Behind each wing of a VTOL drone a beam carries a lift rotor and one end of the tail; at peak thrust the rotor pulls up with 234 N, 644 mm behind the wing's rear spar. The beam is glued in rings of 36.15 mm bore, each also located by a 3 mm pin from one side: two fixed to the wing structure, 49 mm ahead of that spar and 56 mm behind it, and four for equipment at 396, 542, 591 and 697 mm. The spar's 16 mm sleeve crosses it 3 mm below its axis, and the tail slides on over its end, 1,204 mm behind the spar, where the tail's lead plugs in. An M5 screw at 1,189 mm, 46° below horizontal on the outboard side, holds the tail; it threads into a plug glued inside that end. It stands in sun and rain, and 24 a year must serve left and right alike.

The rings fix a 36 mm outside diameter, so wall and alloy are what I choose. From the rear wing ring's face the rotor's lever is 584 mm: 234 N × 0.584 m = 137 N m. A 1.2 mm wall has a section modulus of 1,105 mm³, which gives 124 MPa, a quarter of the yield of 7075-T6.

It is drawn tube sawn to 1,265 mm. All holes are drilled in one jig, because they set how the equipment is turned about the tube. The six pin holes pierce one side wall, near the neutral axis, where bending stress is low. The sleeve's hole is 16.3 mm and leaves room for glue.

Two 5.5 mm holes near the rear end, mirrored about the upright, take the tail's screw on either side, so one tube serves both wings. White paint protects it, and goes on only after rings, sleeve and end plug are glued: the rings leave just 0.075 mm a side, and the glue must grip metal, not paint.

The model, in build123d:

```python
"""Rear tube.

z runs aft from its front end, which lies 61 mm ahead of the wing's rear spar; x points to the aircraft's left, y down.
"""

import math
from collections import namedtuple
from build123d import *

GLUE = 0.15  # bond line
PITCH = {3: 0.5, 4: 0.7, 5: 0.8, 6: 1.0, 8: 1.25, 12: 1.0}
CLEAR = {3: 3.4, 4: 4.5, 5: 5.5, 6: 6.6, 8: 8.5}
PIN_D = 3
SPAR_Y = 1195
REAR_SPAR_Y = 1396
REAR_SPAR_Z = 498
SLEEVE_D = 16
SERVO_PLUG_Y = 1238
TUBE_D, TUBE_WALL = 36, 1.2
FRONT_TUBE_Y = (305, 1458)
REAR_TUBE_Z, REAR_TUBE_Y = 501, (1335, 2600)
YOKE_Y, YOKE_T = (1345, 1450), 8
MOTOR_Y = (368, 2040)
SEAT_Y = 53
ESC_Y = (545, 1865)
HANGER_Y = 73
TAIL_SLOPE = 46
TAIL_LOCK_Y = 2585
UP = (Align.CENTER, Align.CENTER, Align.MIN)
SIDES = (1, -1)
Bore = namedtuple("Bore", "at along d depth tapped", defaults=[False])


def tap_drill_depth(bore):
    return bore.depth + 2 * PITCH[bore.d]


def drilled(bores):
    """Sinks holes into the part being built; a tapped one has its tap drill's room below the thread."""
    for bore in bores:
        mouth = Plane(bore.at, z_dir=bore.along)
        hole = Solid.make_cylinder(bore.d / 2, bore.depth, mouth)
        if bore.tapped:
            hole = hole.fuse(Solid.make_cylinder((bore.d - PITCH[bore.d]) / 2, tap_drill_depth(bore), mouth))
        add(hole, mode=Mode.SUBTRACT)


def lock_way(side):
    """From the tube's axis toward the tail's screw, outboard and down; side is 1 on the left wing, -1 on the right. Here y points up."""
    return Vector(side * math.cos(math.radians(TAIL_SLOPE)), -math.sin(math.radians(TAIL_SLOPE)))


def ring_places(station):
    """Of the two motor seats, and of the two hangers."""
    return [[y + way * reach for way in SIDES] for y, reach in ((MOTOR_Y[station], SEAT_Y), (ESC_Y[station], HANGER_Y))]


YOKE_MIDDLES = [y + YOKE_T / 2 - 2 for y in YOKE_Y]
PINS_Y = [[*sum(ring_places(0), []), SPAR_Y, SERVO_PLUG_Y, *YOKE_MIDDLES], [*YOKE_MIDDLES, *sum(ring_places(1), [])]]
FRONT_TUBE_BORES, REAR_PIN_BORES = ([Bore((TUBE_D / 2, 0, y - start), (-1, 0, 0), PIN_D, 3) for y in ys] for ys, start in zip(PINS_Y, (FRONT_TUBE_Y[0], REAR_TUBE_Y[0])))
REAR_TUBE_BORES = [Bore((TUBE_D / 2, REAR_TUBE_Z - REAR_SPAR_Z, REAR_SPAR_Y - REAR_TUBE_Y[0]), (-1, 0, 0), SLEEVE_D + 2 * GLUE, TUBE_D + 4), *REAR_PIN_BORES,
                   *(Bore(Vector(w.X, -w.Y) * (TUBE_D / 2) + Vector(0, 0, TAIL_LOCK_Y - REAR_TUBE_Y[0]), (-w.X, w.Y, 0), CLEAR[5], 5) for w in map(lock_way, SIDES))]
d = TUBE_D
wall = TUBE_WALL
length = REAR_TUBE_Y[1] - REAR_TUBE_Y[0]
bores = REAR_TUBE_BORES
lead_in = 0

with BuildPart() as stock:
    Cylinder(d / 2, length, align=UP)
    if lead_in:
        chamfer(stock.edges().filter_by(GeomType.CIRCLE), lead_in)
    if wall:
        Hole(d / 2 - wall)
    drilled(bores)

result = stock.part
```
